A splined stub is pushed into a gearbox where no hand or tool can reach. This ring must latch it there, and let go under a sharp pull.

- It sits in a groove 19.8 mm in diameter and 1.7 mm wide. The stub's teeth between groove and tip are 24.4 mm across, and the ring goes on over them.
- On the way in it passes a 27 mm lip seal, which it must not cut even when it hangs to one side.
- It then passes the gear's teeth, 23.28 mm inside and chamfered at both ends, and opens behind them, where 28 mm is free.
- Hot gear oil, to 120 °C.
- 200,000 a year.

Spring steel wire of 1.6 mm, coiled and cut, fills the 1.7 mm groove with a little play. The free ring is 25.0 mm outside, so it stands 0.86 mm behind the gear's teeth all round.

Squeezed to 23.28 mm it is 20.08 mm inside, which leaves 0.14 mm all round over the groove's floor. Closing that far uses π × 1.72 = 5.4 mm of circumference. The 36 degree gap is 7.4 mm, so the ends do not meet.

Hanging on one side it drops 1.0 mm and reaches 13.5 mm from the axis, no further than the seal's own 27 mm.

Opening it over the 24.4 mm teeth bends the wire by about 0.7% if it opens evenly, or 1,400 MPa, which spring wire takes without a set. The round wire lets a chamfer squeeze it in either direction.

The model, in CadQuery:

```python
"""Stub ring."""

import cadquery as cq

STUB_RING = (1.6, 23.4, 36)


def wire_ring(wire, diameter, gap):
    return (
        cq.Workplane("XZ")
        .moveTo(diameter / 2, 0)
        .circle(wire / 2)
        .revolve(360 - gap, (0, 0, 0), (0, 1, 0))
    )


result = wire_ring(*STUB_RING)
```
